When a robot's column reaches the end of its swing, this piece, which turns with it, runs against a stop on the base. It hangs under a steel ring whose flat underside, the datum for heights, spans radii 200 to 235 mm; notches 32 mm wide break it outside radius 215, one of them at the piece's middle. Inside radius 200 the ring's body hangs a further 24 mm down. The flat underside has two counterbores, 20 mm across and 13 mm deep, with 13.5 mm holes beyond, at radius 220 mm and 9° to either side of the piece's middle. The stop's end covers radii 258 to 294 mm and reaches down to 4 mm below the datum. The passage is open from 33 mm below to 18 mm above the datum, out to radius 330. The piece comes to rest 6° askew to the stop and meets its outer corner, so the drive's peak torque of 9,750 N m presses with 33 kN at radius 292, from either side. Make 600 a year.

A push of 33 kN beyond the ring's edge also twists the lug on its seat, and two screws in clearance holes would slip before they carried that. So two spigots, 19.6 mm across and 6 mm high, stand in the ring's counterbores and take the load, while M12 screws through them only hold the lug up.

Each spigot sees 16.7 kN directly and 36 kN from the twist, together 40 kN. On its 159 mm² round the screw hole that is 250 N/mm² in shear, which calls for quenched and tempered 42CrMo4.

That covers the drive's push, not a blow at speed. At the column's full 105° a second, the robot's 180 kg load at 3.2 m alone carries 3.1 kJ, while steel on steel gives less than 1 mm and takes up under 33 J at that push. So the controller's designer is asked for a safety-rated speed limit that falls toward the stop and has the column at rest ahead of it. At the drive's peak torque, braking from full speed takes 1° for every 100 kg m² about the column's axis: 18° for the load alone, and more with the arm, whose inertia must be counted in. The lug then has only the drive's push to hold; without that limit it can't be relied on to stop the column.

The lug is milled from a block. A 17 mm plate lies under the ring; outside it the lug steps up to 31 mm, so it overlaps the stop by 18 mm in height. The push then acts within about 2 mm of the spigots' mid-height and hardly tips the lug. The nose is 60 mm wide and ends at radius 312, which leaves 18 mm to the passage wall.

The model, in CadQuery:

```python
"""Stop lug. z = 0 is its underside, so the ring's underside, the datum for heights, lies at z = 17. The column turns about the z axis, and the nose points to -x."""

from math import cos, radians, sin
import cadquery as cq

LEAD_IN = 1  # chamfer; the spigots' edges get half of it
METRIC = {3: (0.5, 5.5, 2.5, 3.4, 6.5), 4: (0.7, 7, 3, 4.5, 8), 5: (0.8, 8.5, 4, 5.5, 10), 6: (1, 10, 5, 6.6, 11), 8: (1.25, 13, 6, 9, 15),
          10: (1.5, 16, 8, 11, 18), 12: (1.75, 18, 10, 13.5, 20), 16: (2, 24, 14, 17.5, 26)}

R1_BODY, R1_FLANGE = 400, 470  # diameters
SCREW_COUNT, SCREW_ACROSS, SCREW_SIZE, SCREW_FIRST = 20, 440, 12, 9  # the case's screws; first in degrees
LUG_REACH, LUG_WIDTH, LUG_PLATE, LUG_HEIGHT = 312, 60, 17, 31
LUG_SPIGOT = (19.6, 6)  # across, high: two of them stand in the ring's counterbores and take the push


def polar(radius, angle):
    return radius * cos(radians(angle)), radius * sin(radians(angle))


def spots(count, across, first):
    return [polar(across / 2, first + 360 * k / count) for k in range(count)]


def rounded_polygon(corners, radius):
    return cq.Sketch().polygon([*corners, corners[0]]).vertices().fillet(radius).reset()


LUG_SPOTS = [(x, y) for x, y in spots(SCREW_COUNT, SCREW_ACROSS, SCREW_FIRST) if x < 0 and abs(y) < LUG_WIDTH]


def lug_outline():
    inner, outer = R1_BODY / 2 + 6, R1_FLANGE / 2
    return rounded_polygon([(-inner, -58), (-inner, 58), (-outer, 58), (-outer - 14, LUG_WIDTH / 2), (-LUG_REACH, LUG_WIDTH / 2), (-LUG_REACH, -LUG_WIDTH / 2), (-outer - 14, -LUG_WIDTH / 2), (-outer, -58)], 11)


part = cq.Workplane("XY").placeSketch(lug_outline()).extrude(LUG_HEIGHT)
part = part.cut(
    cq.Workplane("XY", origin=(-R1_FLANGE / 2 - 2, 0, LUG_PLATE))
    .box(60, 200, LUG_HEIGHT, centered=(False, True, False))
)

spigots = (
    cq.Workplane("XY", origin=(0, 0, LUG_PLATE))
    .pushPoints(LUG_SPOTS)
    .circle(LUG_SPIGOT[0] / 2)
    .extrude(LUG_SPIGOT[1])
    .faces(">Z")
    .edges()
    .chamfer(LEAD_IN / 2)
)
holes = (
    cq.Workplane("XY")
    .pushPoints(LUG_SPOTS)
    .circle(METRIC[SCREW_SIZE][3] / 2)
    .extrude(LUG_HEIGHT)
)

result = part.union(spigots).cut(holes)
```
